The last pinion of a small servo turns the output wheel at a third of its own speed, under 114 mN m at stall. The output wheel has 30 unshifted teeth of module 0.4, stands 8.16 mm away, and covers heights from -0.2 to 4.3 mm, counted from this piece's lower thrust face. A brass wheel that drives it must be fixed to it without turning: its bore is 4.4 mm, from 4.8 to 6.6 mm. Everything runs in grease on a fixed, hardened 1.485 mm pin, with a nylon face below and a cover from 6.75 mm up. The finest hob in the shop is module 0.3; 20,000 pieces are needed yearly.

A third of the speed against 30 teeth means ten teeth here. Unshifted, ten teeth would be badly undercut; a shift of +0.4 nearly removes that and fills the 8.16 mm centre distance.

The teeth carry 114 mN m at about 2 mm radius, some 50 N after losses, and root stress comes to roughly 100 MPa. With three times the output's tooth contacts, wear decides: 42CrMo4, tempered to 34 HRC. At that hardness it can still be hobbed and reamed, so no later quench moves the 1.5 mm bore.

The teeth run over the full 6.6 mm, so one hobbing pass makes them all. Over the top 1.8 mm they are topped to 4.43 mm. The brass wheel presses onto these stubs by 0.03 mm and beds down on them, which locks it better than a plain round seat. The step at 4.8 mm sets its height. Between bore and tooth root 0.9 mm of steel remains.

CAD program (build123d, mm):

```python
"""Pinion C."""

import math
from typing import NamedTuple
from build123d import *

class Gear(NamedTuple):
    """Involute spur teeth."""
    module: float
    teeth: int
    shift: float = 0
    thinning: float = 0.01  # off each tooth, for backlash
    pressure_angle: float = 20

    @property
    def tip_d(self):
        return self.module * (self.teeth + 2 + 2 * self.shift)

    @property
    def root_d(self):
        return self.module * (self.teeth - 2.5 + 2 * self.shift)

    @property
    def base_d(self):
        return self.module * self.teeth * math.cos(math.radians(self.pressure_angle))


def polar(centre, radius, angle):
    return (centre[0] + radius * math.cos(math.radians(angle)), centre[1] + radius * math.sin(math.radians(angle)))


PINION_C = Gear(0.4, 10, 0.4)
PIN_C_D = 1.5
PRESS = 0.03  # h6 spigot in an H7 bore; the brass beds down on the tooth tops
TOOTH_CHAMFER = 0.1
DISH_DEPTH = 0.2
WHEEL_C_Z = 23.2
WHEEL_C_H = 2.0
WHEEL_C_BORE = 4.4
PINION_C_Z = 18.4
PINION_C_L = WHEEL_C_Z + WHEEL_C_H - DISH_DEPTH - PINION_C_Z


def level(z):
    return Plane.XY.offset(z)


def half_section(points):
    """A turned piece's half section from (diameter, height) corners."""
    with BuildSketch(Plane.XZ) as section:
        with BuildLine():
            Polyline([(d / 2, z) for d, z in points], close=True)
        make_face()
    return section.sketch


def half_gap(gear, radius):
    """Half the angle between two teeth at this radius; flanks are radial inside the base circle."""
    alpha = math.radians(gear.pressure_angle)
    phi = math.acos(min(gear.base_d / 2 / radius, 1))
    half_tooth = (math.pi / 2 + 2 * gear.shift * math.tan(alpha) - gear.thinning / gear.module) / gear.teeth
    return math.degrees(math.pi / gear.teeth - half_tooth - (math.tan(alpha) - alpha) + (math.tan(phi) - phi))


def tooth_gaps(gear, z=0, phase=0):
    """All gaps of a gear; a tooth stands at phase degrees from +X."""
    root_r, start_r, out_r = gear.root_d / 2, max(gear.base_d, gear.root_d) / 2, gear.tip_d / 2 + 0.02
    radii = [start_r + (out_r - start_r) * (k / 5) ** 1.5 for k in range(6)]
    foot, *flank = [polar((0, 0), r, half_gap(gear, r)) for r in (root_r, *radii)]
    x, y = flank[-1]
    with BuildSketch() as gap:
        with BuildLine():
            Spline(flank)
            if start_r > root_r:
                Line(foot, flank[0])
            Line((x, y), (x + gear.module, y))
            mirror(about=Plane.XZ)
            Line((x + gear.module, y), (x + gear.module, -y))
            Line(foot, (foot[0], -foot[1]))
        make_face()
    with BuildSketch(level(z)) as gaps:
        with PolarLocations(0, gear.teeth, phase + 180 / gear.teeth):
            add(gap.sketch)
    return gaps.sketch


def pinion_blank(gear, length, bore, wheel_bore, spigot_l):
    """A pinion with its spigot upward."""
    c, d, spigot = TOOTH_CHAMFER, gear.tip_d, wheel_bore + PRESS
    return [(bore, 0), (d - 4 * c, 0), (d, 2 * c), (d, length - spigot_l), (spigot, length - spigot_l), (spigot, length - c), (spigot - 2 * c, length), (bore, length)]


PINION_C_BLANK = pinion_blank(PINION_C, PINION_C_L, PIN_C_D, WHEEL_C_BORE, WHEEL_C_H - DISH_DEPTH)
gear = PINION_C
blank = PINION_C_BLANK

with BuildPart() as part:
    revolve(half_section(blank), Axis.Z)
    extrude(tooth_gaps(gear), max(z for _, z in blank), mode=Mode.SUBTRACT)

result = part.part
```
